Datum: rear end of a slide's rail, on its centre line and floor; y is negative forwards.

- Job: close the rear end, cover the circuit board, and stop a levered plug from lifting its socket.
- Board: top at z 0.9; 36 mm wide from y -26.5 to -9, then a 15 mm tongue to y 0. All its corners, the two inner ones too, are rounded to 1 mm. Tall parts stand ahead of y -21.
- Socket on the tongue: 11.6 wide, 7 long, 2.6 high, mouth at y 0; solder tails to y -8.2.
- A protection chip, 2.5 x 1 x 0.55 mm, at (2.4, -10.6).
- Floor: flat to x ±21; M2 threads at (±14.5, -14) and (±18, -3.5); 1.6 mm holes at (±18, -6.7). Mounting holes at (±12, -3.5) stay reachable.
- Moving above: table at z 4.8 within x ±14 behind y -8.3, with a glass scale under it at 4.3 from x 11 to 14; elsewhere table at 3.8 or higher within x ±20.5 and at 3.5 outside, but for two plates at 3.1 outside x ±17.8, back to y -17; magnets at z 2.85 within x ±10, back to y -8.7; screw heads at z 1.8 outside x ±18.5, back to y -17.6.
- 3,000 a year.

The shape follows what passes overhead. Over the socket there is room up to z 4.8, so a hood 14 mm wide rises to z 4.5, with a 0.8 mm roof to hold the socket down. Further forward the magnets leave only 2.85 mm. There a flat apron, 1.2 mm thick, lies on the board and ends at z 2.1. It is 36 mm wide, which keeps it inside the passing screw heads, and stops at y -21, behind the tall parts.

Two screws clamp apron and board together and two hold the 42 mm wide foot, so a levered plug pulls on four threads. Two 1.3 mm pegs locate it.

The foot stands 0.45 mm clear of the board's shoulders and tongue. With 0.2 mm, which is enough along straight edges, its two sharp corners beside the tongue would run 0.12 mm into the board's rounded inner corners, and the foot wouldn't seat. With 0.45 mm they clear them by 0.24 mm.

The chip stands in a window of 4 x 2.8 mm, sunk below the apron's top. Holes of 5 mm keep the mounting points open.

All this in one piece calls for moulding, in glass-filled, flame-retardant PBT. The rooms for board and socket open downwards and lean 3°, because the mould's halves shut on each other along their edges.

The part in FreeCAD (millimetres):

```python
"""Socket holder. Closes the rail's rear end, covers the board, and keeps a levering plug from lifting the socket. Its origin lies under its rear face, on the rail's floor.

Sizes that end in _Y are measured from the rail's front end, and those that end in _Z from its base.
"""

import FreeCAD as App
import Part
from FreeCAD import Vector
from math import radians, tan

PLAY = 0.05  # a height that tells the rooms' bottom edges, which stay sharp, from the others
ROOM = 0.3  # between parts that must not touch
DRAFT = 1  # degrees, on the mouldings
SHUT_DRAFT = 3  # degrees, on a moulding's openings, along whose edges the mould's halves shut on each other
RAIL_L = 90
SHEET_T = 2.5
BASE_STOCK = 0.1  # ground off the base after hardening
FLOOR_Z = SHEET_T - BASE_STOCK
MOUNT_X, MOUNT_Y, MOUNT_PITCH = 12, 6.5, 80
WEB_Z = 7.2
FILM_T = 0.1  # the insulating film under the board, with its adhesive
FILM_Z = FLOOR_Z + FILM_T
PEG_L, PEG_CHAMFER = 1.5, 0.3
BOARD_W = 36
BOARD_T = 0.8
BOARD_Y = 63.5
BOARD_L = 17.5
TONGUE_W = 15  # the part of the board that carries the socket
BOARD_Z = FILM_Z + BOARD_T
BOARD_SCREW_X, BOARD_SCREW_Y, M2_CLEAR = 14.5, 76, 2.2
SOCKET_W = 11.6
SOCKET_L = 7
SOCKET_H = 2.6
SOCKET_PITCH = 0.8
HOLDER_W, HOLDER_L, HOLDER_FILLET = 42, 8, 0.25
APRON_Y, APRON_T = 69, 1.2  # the holder's apron lies on the board, and reaches under the table at full stroke
HOLDER_T = BOARD_Z + APRON_T - FLOOR_Z
HOLDER_WALL, HOLDER_WALL_H, ACCESS_D = 0.9, 3, 5
HOOD_Z, SOCKET_PLAY = WEB_Z - ROOM, 0.2
TAIL_ROOM_L, TAIL_ROOM_H = 9.5, 0.4  # over the socket's solder joints
CORNER_PLAY = 0.25  # on top of SOCKET_PLAY, so that the foot's corners beside the tongue clear the board's inner corners, rounded to 1
TVS_X, TVS_Y = 3 * SOCKET_PITCH, 79.4  # in line with the socket's contacts that it protects
TVS_WINDOW_W, TVS_WINDOW_L, TVS_WINDOW_R = 4, 2.8, 0.5  # in the apron, round the array's 2.5 x 1 x 0.55
HOLDER_SCREW_X, HOLDER_SCREW_Y = 18, 86.5
HOLDER_PEG_Y = 83.3
HOLDER_PEG_D = 1.3
SIDES = (-1, 1)
MOUNTS = [(s * MOUNT_X, MOUNT_Y + k * MOUNT_PITCH) for k in (0, 1) for s in SIDES]
BOARD_SCREWS = [(s * BOARD_SCREW_X, BOARD_SCREW_Y) for s in SIDES]
HOLDER_SCREWS = [(s * HOLDER_SCREW_X, HOLDER_SCREW_Y) for s in SIDES]
HOLDER_PEGS = [(s * HOLDER_SCREW_X, HOLDER_PEG_Y) for s in SIDES]


def tapered_box(w, l, y, h, taper):
    """A box that stands on z = 0, centred on (0, y), with its four sides leaning in by taper degrees."""
    d = h * tan(radians(taper))
    wedge = Part.makeWedge(-w / 2, 0, -l / 2, -l / 2 + d, -w / 2 + d,
                           w / 2, h, l / 2, l / 2 - d, w / 2 - d)
    # A wedge narrows along y
    return wedge.rotated(Vector(0, 0, 0), Vector(1, 0, 0), 90).translated(Vector(0, y, 0))


def rounded_rectangle(w, l, r, centre):
    """A horizontal wire with rounded corners."""
    arcs = [Part.makeCircle(r, centre + Vector(i * (w / 2 - r), j * (l / 2 - r), 0), Vector(0, 0, 1), a, a + 90)
            for i, j, a in ((1, 1, 0), (-1, 1, 90), (-1, -1, 180), (1, -1, 270))]
    edges = []
    for arc, following in zip(arcs, arcs[1:] + arcs[:1]):
        edges += [arc, Part.makeLine(arc.Vertexes[-1].Point, following.Vertexes[0].Point)]
    return Part.Wire(edges)


def is_interior(shape, edge):
    """Whether the edge is an inner corner: the shape then fills most of a ball round the edge's middle."""
    ball = Part.makeSphere(HOLDER_FILLET, edge.CenterOfMass)
    return shape.common(ball).Volume > ball.Volume / 2


def holder_outside():
    """The socket holder's foot, apron, rear wall and hood, before they are hollowed."""
    boxes = [tapered_box(w, l, -l / 2, h, DRAFT) for w, l, h in (
        (HOLDER_W, HOLDER_L, HOLDER_T),
        (BOARD_W, RAIL_L - APRON_Y, HOLDER_T),
        (HOLDER_W, HOLDER_WALL, HOLDER_WALL_H),
        (SOCKET_W + 2 * (ROOM + HOLDER_WALL), HOLDER_L, HOOD_Z - FLOOR_Z))]
    outside = boxes[0].multiFuse(boxes[1:]).removeSplitter()
    return outside.makeFillet(HOLDER_FILLET, [e for e in outside.Edges if is_interior(outside, e)])


def holder_rooms():
    """The socket holder's rooms for the board, for its tongue with the solder tails, and for the socket. They are open below, and run on past its edges."""
    board, reach = BOARD_Z - FLOOR_Z, HOLDER_W
    rooms = []
    for w, l, y, h in ((2 * reach, reach, BOARD_Y + BOARD_L + CORNER_PLAY - RAIL_L - reach / 2, board),
                       (TONGUE_W + 2 * CORNER_PLAY, 2 * reach, reach - TAIL_ROOM_L, board + TAIL_ROOM_H),
                       (SOCKET_W, 2 * reach, reach - SOCKET_L, board + SOCKET_H + SOCKET_PLAY)):
        gap = SOCKET_PLAY + h * tan(radians(SHUT_DRAFT))
        room = tapered_box(w + 2 * gap, l + 2 * gap, y, h, SHUT_DRAFT)
        rooms.append(room.makeFillet(HOLDER_FILLET, [e for e in room.Edges if e.BoundBox.ZMax > PLAY]))
    return rooms[0].multiFuse(rooms[1:]).removeSplitter()


def local(places):
    return [(x, y - RAIL_L) for x, y in places]


holder = holder_outside().cut(holder_rooms())

# The TVS array stands in a window, sunk below the apron's top
lean = HOLDER_T * tan(radians(DRAFT))
window = Part.makeLoft([
    rounded_rectangle(TVS_WINDOW_W, TVS_WINDOW_L, TVS_WINDOW_R, Vector(TVS_X, TVS_Y - RAIL_L, 0)),
    rounded_rectangle(TVS_WINDOW_W - 2 * lean, TVS_WINDOW_L - 2 * lean, TVS_WINDOW_R - lean,
                      Vector(TVS_X, TVS_Y - RAIL_L, HOLDER_T))], True, True)
holder = holder.cut(window)

# The rail's rear mounting holes stay open from above
for x, y in local(MOUNTS[2:]):
    holder = holder.cut(Part.makeCylinder(ACCESS_D / 2, HOLDER_T + HOLDER_FILLET, Vector(x, y, 0)))
for x, y in local(BOARD_SCREWS + HOLDER_SCREWS):
    holder = holder.cut(Part.makeCylinder(M2_CLEAR / 2, HOLDER_T, Vector(x, y, 0)))

pegs = [Part.makeCylinder(HOLDER_PEG_D / 2, PEG_L, Vector(x, y, -PEG_L)) for x, y in local(HOLDER_PEGS)]
holder = holder.multiFuse(pegs).removeSplitter()
holder = holder.makeChamfer(PEG_CHAMFER, [e for e in holder.Edges if e.BoundBox.ZMax < -PEG_L / 2])

result = holder
Part.show(result)
```
